- Couples a telescope cylinder to the nose of the boom that it moves. Depot staff must be able to pull it without tools.
- Datum: the boom's mid-plane.
- The cylinder's eye is 65.7 mm wide with a 20 mm bore. On each side it is flanked by steel 12.7 mm thick in all, bored 20 mm, from 33.3 to 46.0 mm out.
- A standard 3 mm washer and a 5 mm linch pin are to be used on one side.
- Load: up to 22.6 kN across the pin (40 mm bore at 180 bar).
- The cylinder doesn't swing, so the pin hardly turns.
- Rain and road dirt.
- 40 a year.

Pulling it by hand rules out screws and press fits, so this is a loose headed pin with a cross hole for the linch pin.

Each side carries 11.3 kN, with 23.3 mm between the middle of the support and the middle of half the eye. That bends the pin with 0.26 kN m. At 19.9 mm diameter the stress is about 340 MPa, so I turn it from 42CrMo4, whose yield is near 750 in bar this thin. Mild steel would bend, and then it could no longer be pulled out.

The shank is 0.1 mm under its bores, so it slides even when dirty. The head, 30 x 5 mm, stops it on one side. Under the head, 92.5 mm take the boom's 92.1 mm with a little play. The 5.5 mm hole is centred 7.5 mm further on, about 2 mm clear of the 3 mm washer. Nearly 5 mm of steel remain beyond the hole. Yellow zinc keeps rust from seizing it.

The boom needs that room. The hole starts 97.2 mm from the head, and boom and washer take 95.1. The boom here is a rolled tube between two welded plates, and the tube alone may be 0.8 mm over size. With a hole only 0.5 mm clear, the washer could cover the hole's edge, and the linch pin might not go in. A 5 mm hole would also leave a 5 mm linch pin no sure play in dirt.

CAD program (FreeCAD, mm):

```python
"""Ring pin, along z from the underside of its head; the boom's mid-plane is at z = 46.2."""

import FreeCAD as App
import Part
from FreeCAD import Vector

T8 = 7.94
LEAD = 0.8  # lead-in chamfer
END_PLAY = 0.4
Y = Vector(0, 1, 0)
SMALL_PIN = 20
INNER_W = 76.2
HEAD = 5

grip = INNER_W + 2 * T8 + END_PLAY
length = grip + 15

head = Part.makeCylinder(30 / 2, HEAD, Vector(0, 0, -HEAD))
shank = Part.makeCylinder((SMALL_PIN - 0.1) / 2, length)
pin = head.fuse(shank).removeSplitter()

# the rims at both ends
rims = [e for e in pin.Edges
        if abs(e.CenterOfMass.z + HEAD) < 1e-4 or abs(e.CenterOfMass.z - length) < 1e-4]
pin = pin.makeChamfer(LEAD, rims)

# clear of the washer even if the boom is over size
hole = Part.makeCylinder(5.5 / 2, 2 * SMALL_PIN, Vector(0, -SMALL_PIN, grip + 7.5), Y)

result = pin.cut(hole)
Part.show(result)
```
